Two of these, one each side in mirrored positions, push a robot vacuum's bumper forward and report when it is struck. Measured from the pivot, x outward and y rearward:
- Pivot: a 4.6 mm plastic post, with 5.3 mm between its seat and the screw's washer.
- Bumper: its inner wall has a radius of 146.2 mm about a point at x −36, y +128. It moves back by up to 3.5 mm, where other stops take the blow.
- Spring: compression, 4.5 mm outside, 0.4 mm wire, 16.5 mm free. It pushes forward from a seat at x 19, y 14, with about 2 to 3 N.
- Optical switch: a slot 3.4 mm wide, running along x at y 16, with its beam at x 5. The beam is blocked at rest and must clear within 2 mm of bumper travel.
- Dry and dusty; many thousands of strokes. 200,000 a year, preferably from one mould.

The lever slides on its post and on the bumper without grease, so it is acetal, moulded.

It is a bell crank, 5 mm high. The outward arm is 3.5 mm wide and ends in a round nose, 5 mm across, 25 mm out, which slides on the bumper's wall. A 3.1 mm peg at x 19 centres the spring. The load is small: 3 N there gives 2.3 N at the nose, and 2.3 × 6 mm over a 10 mm³ section is 1.4 MPa.

The rear arm carries a 1.2 mm vane, which leaves 1.1 mm each side in the switch's slot. It reaches 0.8 mm past the beam. At a 16 mm radius that clears after 0.05 rad, or 1.25 mm at the nose. White or uncoloured acetal 1.2 mm thick lets part of the switch's infrared beam through, and the bumper could then read as struck while at rest. The lever is therefore moulded in black acetal, coloured with carbon black and not with a dye, as some black dyes pass infrared.

The shape is symmetric about its mid-height, so the same piece, turned over, serves the other side. The 4.8 mm bore runs freely on the post.

CAD program (CadQuery, mm):

```python
"""Bumper lever. A bell crank: its nose bears on the bumper, its vane lies in the optical switch.
Moulded in acetal coloured with carbon black, so that the vane stops the switch's infrared beam."""

from math import radians, sqrt, tan
import cadquery as cq

SHELL = 2.5
DRAFT = 1.0
R_BUMPER = 149
BUMPER_Z = 17
LEVER_AT, LEVER_Z, LEVER_H, LEVER_W, LEVER_L, NOSE_R, TAIL_L, LEVER_PIVOT = (36, -128), 33.5, 5, 3.5, 25, 2.5, 16, 4.6
RETURN_X = 55
RETURN_D = 4.5
RETURN_WIRE = 0.4
SLOT_SWITCH_AT = (41, -104.5)
VANE_OVER = 0.8


def slope(angle):
    return tan(radians(angle))


def bumper_r(z, inset=0):
    return R_BUMPER - (z - BUMPER_Z) * slope(DRAFT) - inset


reach = bumper_r(LEVER_Z + LEVER_H / 2, SHELL) - NOSE_R
nose = (LEVER_L, -sqrt(reach ** 2 - (LEVER_AT[0] + LEVER_L) ** 2) - LEVER_AT[1])

arm = (
    cq.Workplane("XY")
    .box(LEVER_L + 1, LEVER_W, LEVER_H, centered=(False, True, True))
    .edges("|Z")
    .fillet(1)
)
tail = cq.Workplane("XY").box(3, TAIL_L + 0.6, LEVER_H, centered=(True, False, True))
vane = (
    cq.Workplane("XY", origin=(0, TAIL_L, 0))
    .box(SLOT_SWITCH_AT[0] - LEVER_AT[0] + VANE_OVER, 1.2, LEVER_H, centered=(False, True, True))
)
spring_peg = (
    cq.Workplane("XZ", origin=(RETURN_X - LEVER_AT[0], 0, 0))
    .circle((RETURN_D - 2 * RETURN_WIRE - 0.6) / 2)
    .extrude(-(LEVER_W / 2 + 3))
)
holes = (
    cq.Workplane("XY")
    .circle(LEVER_PIVOT / 2 + 0.1)
    .moveTo(*nose)
    .circle(0.8)
    .extrude(LEVER_H, both=True)
)

lever = (
    cq.Workplane("XY")
    .circle(4)
    .extrude(LEVER_H / 2, both=True)
    .union(arm)
    .union(cq.Workplane("XY").moveTo(*nose).circle(NOSE_R).extrude(LEVER_H / 2, both=True))
    .union(tail)
    .union(vane)
    .union(spring_peg)
    .cut(holes)
)

result = lever
```
